A toy bird's head turns on an upright steel neck, and this piece turns the neck. Heights are from the top of the lower bearing lug; x and y are from the neck's axis, with the head facing ahead. The neck's seat is 2.02 mm in diameter and ends at a shoulder at height 2.7, just under the upper lug at 2.8. A return spring fills the space up to 1.4, and its upturned leg pushes toward +x at y = 2.3, with up to 0.9 N mm. A pusher 0.8 mm thick, at y = 2.55 to 3.35, has its face at x = 0.8 and moves about 1.8 mm each way. A frame plate's face lies at y = -2.4. The spring must not turn the neck more than 45° clockwise from above, or the pusher loses its hold. 150 a year.

Everything happens in one flat layer, so this is one flat piece: C260 brass, 1.2 mm thick, laser-cut and tumbled. It fills heights 1.5 to 2.7, clear of the spring and hard against the neck's shoulder.

The hub is 4.1 mm across. Its hole is reamed to 2.00 mm, and a 0.02 mm press on the 2.02 mm seat holds the small torque without a screw.

The finger points along +y and ends in a 1.6 mm round centred at 3.3 mm. The round puts its flank at x = 0.8, against the pusher, and keeps contact smooth as the angle changes. A move of 1.8 mm turns the head by asin(1.8 / 3.3) = 33°. Behind the round the finger is 0.9 mm wide, and the spring's leg lies against it.

A spur toward +x is the stop. Its 0.6 mm end radius is centred 2.55 mm out, so at 45° it reaches 2.55 × sin 45° + 0.6 = 2.4 mm and meets the frame.

CAD program (CadQuery, mm):

```python
"""Neck arm. Its spur meets the frame before the finger can slip past the pusher. z = 0 is its underside, at height 1.5."""

import math
import cadquery as cq

NECK_SEAT = 2
FRAME_FACE = -2.4
LEVER_HUB_R = 2.05
FINGER_R = 3.3
FINGER_D = 1.6
FINGER_T = 1.2
HEAD_STOP = 45


def polar(radius, angle, about=(0, 0)):
    return (about[0] + radius * math.cos(math.radians(angle)), about[1] + radius * math.sin(math.radians(angle)))


def arm(*knots):
    """A lever's arm: round knots (x, y, radius) and the tangents between them."""
    body = cq.Workplane("XY")
    for x, y, radius in knots:
        body = body.union(cq.Workplane("XY").center(x, y).circle(radius).extrude(FINGER_T))
    for (x0, y0, r0), (x1, y1, r1) in zip(knots, knots[1:]):
        way = math.degrees(math.atan2(y1 - y0, x1 - x0))
        side = math.degrees(math.acos((r0 - r1) / math.hypot(x1 - x0, y1 - y0)))
        web = [polar(r0, way - side, (x0, y0)), polar(r1, way - side, (x1, y1)), polar(r1, way + side, (x1, y1)), polar(r0, way + side, (x0, y0))]
        body = body.union(cq.Workplane("XY").polyline(web).close().extrude(FINGER_T))
    return body


spur_r = 0.6
finger = (
    cq.Workplane("XY")
    .circle(LEVER_HUB_R)
    .extrude(FINGER_T)
    .union(cq.Workplane("XY").center(0, FINGER_R / 2).rect(0.9, FINGER_R).extrude(FINGER_T))
    .union(cq.Workplane("XY").center(0, FINGER_R).circle(FINGER_D / 2).extrude(FINGER_T))
    .union(arm((0, 0, 1.2), ((-FRAME_FACE - spur_r) / math.sin(math.radians(HEAD_STOP)), 0, spur_r)))
    .cut(cq.Workplane("XY").circle(NECK_SEAT / 2).extrude(FINGER_T))
)

result = finger
```
